Once its ratchet is released, the blade of a pipe cutter must swing open through 85.5° on its own. The spring sits beside the 2.8 mm thick blade round a boss of 13.2 mm diameter, in a pocket that ends 6.2 mm from the blade's middle plane. From the pivot, a wall of the body takes one end at about (13, 8). The other end must push on an open shoulder of the blade at about (-6, -9) and stay there as the blade turns anticlockwise to cut. The blade is removable, so nothing may be fastened to it. The cutting hand should hardly notice the spring. 60,000 a year, in greasy dust.

The wide swing asks for a soft spring, so this is a torsion spring of thin wire: 0.8 mm, 15.4 mm mean diameter, about 3.3 turns. Its rate is 206,000 × 0.8⁴ / (3,667 × 15.4 × 3.3), about 0.45 N·mm per degree.

Preloaded by 45°, it gives 20 N·mm with the blade open and about 60 N·mm when shut, at roughly 1,180 MPa. That is tiny beside the moment of the cut.

Cutting winds the coil tighter, and its bore shrinks from 14.6 to about 13.6 mm, just clear of the boss. The coil takes 3.8 mm of the depth. One leg lies flat against the body. The other bends towards the blade and reaches across most of its thickness, so it catches the shoulder without being attached, and the blade can simply be lifted away.

The part in CadQuery (millimetres):

```python
"""Blade spring, drawn as fitted with the blade open, so already wound up by 45°.

Free, as it is to be made, its hooked leg stands 45° further clockwise, seen from the blade,
and the coil's mean diameter is 16.0 mm.
The origin is on the pivot's axis at the middle of the coil, 4.1 mm from the blade's middle plane; z points to the blade.
"""

from math import cos, radians, sin
import cadquery as cq


def polar(radius, angle, centre=(0, 0)):
    return centre[0] + radius * cos(radians(angle)), centre[1] + radius * sin(radians(angle))


BLADE_SPRING = (0.8, 7.7, 4, (0, 13), (-81, 6), 45)
COIL_GAP, HOOK_R, HOOK_L = 0.1, 1.8, 2


def coil_turn(spring):
    _, _, turns, (first, _), (last, _), _ = spring
    return last - first - 180 + 360 * turns


def coil_length(spring):
    return (spring[0] + COIL_GAP) * coil_turn(spring) / 360


def leg_tips(spring):
    _, r, _, (a0, l0), (a1, l1), _ = spring
    return (
        cq.Vector(*polar(l0, a0, polar(r, a0 + 90)), -coil_length(spring) / 2),
        cq.Vector(*polar(l1, a1, polar(r, a1 - 90)), coil_length(spring) / 2),
    )


spring = BLADE_SPRING

wire, r, _, (a0, _), (a1, _), _ = spring
start, end = leg_tips(spring)
out0, out1 = cq.Vector(*polar(1, a0)), cq.Vector(*polar(1, a1))

coil = (
    cq.Wire.makeHelix(wire + COIL_GAP, coil_length(spring), r)
    .moved(cq.Location((0, 0, start.z), (0, 0, 1), a0 + 90))
    .Edges()[0]
)

# the legs run out of the coil's ends
legs = []
for tip, out, at, way in (
    (start, out0, coil.positionAt(0), -coil.tangentAt(0)),
    (end, out1, coil.positionAt(1), coil.tangentAt(1)),
):
    legs.append(cq.Edge.makeSpline([at, at + out * 2], tangents=[way, out]))
    legs.append(cq.Edge.makeLine(at + out * 2, tip))

# the hook turns up from the last leg
side = cq.Vector(0, 0, 1)
bend_end = end + (out1 + side) * HOOK_R
bend = cq.Edge.makeTangentArc(end, out1, bend_end)
hook = cq.Edge.makeLine(bend_end, bend_end + side * HOOK_L)

line = coil
for edge in (*legs, bend, hook):
    line = line.fuse(edge).clean()
path = cq.Wire.combine(line.Edges())[0]

result = (
    cq.Workplane(cq.Plane(origin=path.positionAt(0), normal=path.tangentAt(0)))
    .circle(wire / 2)
    .sweep(path, transition="transformed")
)
```
